Under the two folding blades of a small drone rotor, a plate has to keep the blade roots on their posts. With the rotor axis as origin and the posts' lower ends at z 0, the neighbours are a centre post 3.2 mm in diameter that runs on downward, two blade posts 2.5 mm in diameter at y ±4.7 with pilot holes for 1.0 mm screws, a hub above with a round-ended outline of 15.4 × 6.0 mm, and clamping buttons below that bear on a 3.8 mm circle round each screw. The arm's top lies at z -3.55, the rotor reaches 10,700 rpm, each blade lifts up to 0.15 N, and the yearly need is 800,000.

Lift pushes the blades up against the hub, so this plate carries mainly their weight, the screws' clamping and the knocks of handling. Clamped to both blade posts, it also ties their ends against the blades' outward pull. Moulded ABS is enough, and a flat piece without draft or ribs keeps the mould simple.

It repeats the hub's outline, 15.4 × 6.0 mm with full round ends, so that nothing sticks out beyond the hub as it spins. A thickness of 1.15 mm leaves 2.4 mm above the arm for the buttons and running clearance.

The centre hole is 3.35 mm and slides over the post. Two 1.15 mm holes pass the screws, which clamp the plate between the post ends and the buttons. The blades therefore stay free to turn. The plate is symmetrical and fits either way round.

CAD program (OpenSCAD, mm):

```openscad
// Hub plate. The posts' lower ends, z 0 in the brief, lie at z 9.85 here.

$fn = 96;
eps = 0.01;

PLAY = 0.15;  // on the diameter, between centre post and hole
SMALL_CLEAR_D = 1.15;
HUB_SPAN = 4.7;
HUB_R = 3.0;
HUB_POST_D = 3.2;
PLATE_Z = 8.7;
PLATE_T = 1.15;

BLADE_PIVOTS = [[0, -HUB_SPAN], [0, HUB_SPAN]];

module hub_plan() {
    hull()
        for (at = BLADE_PIVOTS)
            translate(at) circle(r = HUB_R);
}

// A hole through the plate.
module bore(at, d) {
    translate([at[0], at[1], PLATE_Z - eps])
        cylinder(d = d, h = PLATE_T + 2 * eps);
}

module plate() {
    difference() {
        translate([0, 0, PLATE_Z])
            linear_extrude(height = PLATE_T) hub_plan();
        bore([0, 0], HUB_POST_D + PLAY);
        for (at = BLADE_PIVOTS)
            bore(at, SMALL_CLEAR_D);
    }
}

plate();
```
